- A drone's autopilot sits on soft mounts and must come out through a hatch together with them. This part holds the set; 40 a year.
- Datum: centre of the autopilot, x along its length.
- Autopilot: 90 × 64 mm, 150 g. Four gel mounts, 10 mm across, stand at (±36, ±23) and take M3×6 screws from below, with threads 5.5 mm deep.
- Support: four M3 standoffs at (±53, ±18), with 8.5 mm of free height under this part. Their screws are driven from above with the autopilot in place.
- Room: neighbours stand at x = −66 and +62; a wall stands at y = −49. The hatch is about 200 × 266 mm and spans x = −170 to +96 and y = −27 to +174.
- Vibration from the rotors; dry, closed bay.

The set weighs little, so a flat plate is enough: 1.5 mm 5052-H32, cut by laser. The thickness also suits the screws. An M3×6 screw passes 1.5 mm of plate and enters the gel mount by 4.5 mm, short of the thread's 5.5.

The plate is 116 × 60 mm. It reaches past both ends of the autopilot, because the standoff screws must be driven from above. They stand 8 mm beyond its case, which leaves about 5 mm beside each screw head for the driver. Across, the plate can be narrower than the autopilot, since the mounts reach only to y = ±28.

All eight holes are 3.4 mm. The heads under the gel mounts are 1.65 mm high and hang free in the 8.5 mm below. With four screws out, plate, mounts and autopilot lift through the hatch as one, though not straight up: the autopilot reaches to y = −32, 5 mm under the hatch's edge. The set is raised off the standoffs and moved at least 6 mm toward +y, then lifted out.

The part in CadQuery (millimetres):

```python
"""Autopilot carrier."""

import cadquery as cq

TRAY_T = 1.5
GEL_PLACES = (36, 23)
CARRIER, CARRIER_SCREWS = (116, 60), (53, 18)  # the autopilot and its mounts lift out of the hatch on this plate
CLEARANCE = {3: 3.4, 4: 4.5, 5: 5.5, 6: 6.6, 8: 9, 10: 11}


def corners(x, y):
    return [(i * x, j * y) for i in (-1, 1) for j in (-1, 1)]


result = (
    cq.Workplane("XY")
    .rect(*CARRIER)
    .extrude(TRAY_T)
    .edges("|Z")
    .fillet(5)
    .faces(">Z")
    .workplane(origin=(0, 0, TRAY_T))
    .pushPoints(corners(*CARRIER_SCREWS) + corners(*GEL_PLACES))
    .hole(CLEARANCE[3])
)
```
